Users of a laboratory shaker press its buttons through a clear film. Design the button that passes the finger's push to a switch. Depths are in mm from the film's underside, along the button's axis.
- Switch plunger: 3.5 across, its end at depth 1.85, free down to the switch's body at 7.5. It clicks at 2.6 N and travels 0.3.
- The button shows through a round window, 10 across, in the film's 0.15 thick backing. Its face should fill the window without touching the backing.
- The panel's opening behind the window leaves 11.5 clear.
- At rest the button lifts the film by 0.1, so that the film keeps it seated.
- Finger force: up to 4 N.
- The film keeps liquids away.
- Each instrument has four: 12,000 a year.

The button has to fill a 10 mm window, touch the film and sit firmly on a 3.5 mm plunger. It is one small ABS moulding, parted under its crown, with no undercut.

The face is 10 mm across and domed. Its middle stands 0.1 mm above the film's resting plane and so lifts the film. Its edge lies 0.75 mm lower, at depth 0.65 mm, which keeps it 0.5 mm clear of the backing.

A hub 7 mm across reaches down round the plunger. Its bore is 3.44 mm, so it is pressed on with 0.06 mm of interference and needs no glue. It grips over 2.6 mm of length. The plunger's end meets the floor of the bore, so the finger's push goes straight into the switch and does not work the press fit loose.

The hub ends at depth 4.45 mm. With the button pressed, about 2.8 mm remain to the switch's body, so only the switch sets the end of travel.

CAD program (OpenSCAD, mm):

```openscad
// Key. z points out of the panel, from the outer face of the resting film; the film's underside, the zero of the brief's depths, is at z = -0.15.

$fn = 96;

overlay_t = 0.15;
key_d = 10;
crown_z = 0.1 - overlay_t;  // 0.1 above the underside of the resting film, which the crown lifts
crown_edge_z = -0.8;
key_board_z = -11.5;
key_hub_z = -4.6;
plunger_z = key_board_z + 9.5;

hub_d = 7;
hub_draft = 1;
bore_d = 3.44;  // pressed home on the switch's 3.5 plunger

// The crown's arc is level at the axis and ends at the key's edge.
crown_h = crown_z - crown_edge_z;
crown_r = (pow(key_d / 2, 2) + pow(crown_h, 2)) / (2 * crown_h);
crown_angle = asin(key_d / 2 / crown_r);
crown_steps = 24;

hub_end_r = hub_d / 2 - (plunger_z - key_hub_z) * tan(hub_draft);

module key() {  // the film keeps it seated on the plunger
    crown = [
        for (i = [0 : crown_steps])
            let (a = crown_angle * i / crown_steps)
            [crown_r * sin(a), crown_z - crown_r * (1 - cos(a))]
    ];
    rotate_extrude()
        polygon(concat(crown, [
            [key_d / 2, plunger_z],
            [hub_d / 2, plunger_z],
            [hub_end_r, key_hub_z],
            [bore_d / 2, key_hub_z],
            [bore_d / 2, plunger_z],
            [0, plunger_z]
        ]));
}

key();
```
